A small servo closes the upper eyelid of a lifelike robot face through this connecting piece, which runs between two parallel pivots 40.7 mm apart. Each pivot is a 3 mm brass sleeve, 2.4 mm long, clamped by a screw with a 3.8 mm head. The servo's arm is 13 mm long and stalls at 0.3 N m. With the lid open, the line between the pivots passes only 6.7 mm from the servo's axis, so the piece may be pulled or pushed with 45 N. The lid swings 50° in an eighth of a second, thousands of times a day, close to listening visitors, and nobody oils it. A tilting bar passes nearby, so stay within 3 mm of the line between the pivots. Two go into each figure: 40 a year.

Quiet, dry running on brass points to acetal, and a flat shape with two holes can be cut from 2 mm sheet by laser without a tool. The holes are then drilled to 3.1 mm, because a laser-cut edge is too rough and tapered for a bearing.

The sheet's 2 mm leaves 0.4 mm of float on a 2.4 mm sleeve, so the clamping screws never pinch it, and their 3.8 mm heads keep it on. The link is 5 mm wide with round ends, which keeps it 2.5 mm from its centre line. Beside a hole 2 × 1.9 mm is left: 45 / 3.8 = 12 MPa, about a fifth of what acetal bears. Pushing is the harder case for a thin strip. With pinned ends it would buckle at about π² × 2,800 × 3.3 / 40.7² = 55 N. That is only about a fifth more than the 45 N of a servo that stalls with the lid jammed open, so it holds with little to spare.

The part in build123d (millimetres):

```python
"""Lid link."""

import math
from collections import namedtuple
from build123d import *

EYE_X = 31
MICRO_HORN = 13
PITCH = {2: 0.4, 2.5: 0.45, 3: 0.5, 4: 0.7, 5: 0.8, 6: 1, 8: 1.25}  # ISO coarse threads
CLEAR = {2: 2.4, 2.5: 2.9, 3: 3.4, 4: 4.5, 5: 5.5, 6: 6.6, 8: 9}
LID_LEVER = 11
LID_REST = -35
LINK_T = 2
PIVOT_D = 3
TURN_SERVO = (25, 30, 2.6)
LID_SERVO = (20.9, 15, -36)
TILT_SERVO = (-5.9, 62, -31)
Z = Vector(0, 0, 1)


def polar(radius, angle):
    return radius * math.cos(math.radians(angle)), radius * math.sin(math.radians(angle))


def facing(origin, normal):
    return Plane(origin, z_dir=normal)


def turned(profile, plane=Plane.XY):
    """A solid of revolution about the normal of a plane, from (radius, height) corners."""
    with BuildPart() as solid:
        with BuildSketch(Plane(plane.origin, plane.x_dir, -plane.y_dir)):
            Polygon(*profile, align=None)
        revolve(axis=Axis(plane.origin, plane.z_dir))
    return solid.part


Drilling = namedtuple("Drilling", "at along size depth kind through", defaults=[True])
SUNK_HEAD, DRILL_POINT = 2.24, 0.3  # diameters: ISO 10642 head, length of a 118 degree point


def drilled(holes):
    cutters = []
    for h in holes:
        r = CLEAR[h.size] / 2 if h.kind in ("clear", "sunk") else h.size / 2
        mouth = [(SUNK_HEAD * h.size / 2, 0), (r, SUNK_HEAD * h.size / 2 - r)] if h.kind == "sunk" else [(r, 0)]
        end = [(r, h.depth), (0, h.depth + 2 * r * DRILL_POINT * (h.kind == "ream" and not h.through))]
        if h.kind == "tap" and not h.through:
            core, floor = r - PITCH[h.size] / 2, h.depth + 3 * PITCH[h.size]
            end = [(r, h.depth), (core, h.depth), (core, floor), (0, floor + 2 * core * DRILL_POINT)]
        cutters.append(turned([(0, 0), *mouth, *end], facing(h.at, h.along)))
    return cutters


def down(spots, top, size, kind):
    """Holes through a plate that lies on z = 0."""
    return [Drilling((x, y, top), -Z, size, top, kind) for x, y in spots]


LID_PIN, LID_CRANK = polar(LID_LEVER, LID_REST), polar(MICRO_HORN, LID_REST)
LINK_L = {"eye": math.dist((EYE_X, 0), TURN_SERVO[:2]), "lid": math.dist(LID_PIN, (LID_SERVO[1] + LID_CRANK[0], LID_SERVO[2] + LID_CRANK[1])), "tilt": TILT_SERVO[1]}


def link_holes(long):
    return down([(0, 0), (0, long)], LINK_T, PIVOT_D + 0.1, "plain")


long = LINK_L["lid"]

with BuildPart() as part:
    with BuildSketch():
        with Locations((0, long / 2)):
            SlotCenterToCenter(long, 5, rotation=90)
    extrude(amount=LINK_T)
    add(drilled(link_holes(long)), mode=Mode.SUBTRACT)

result = part.part
```
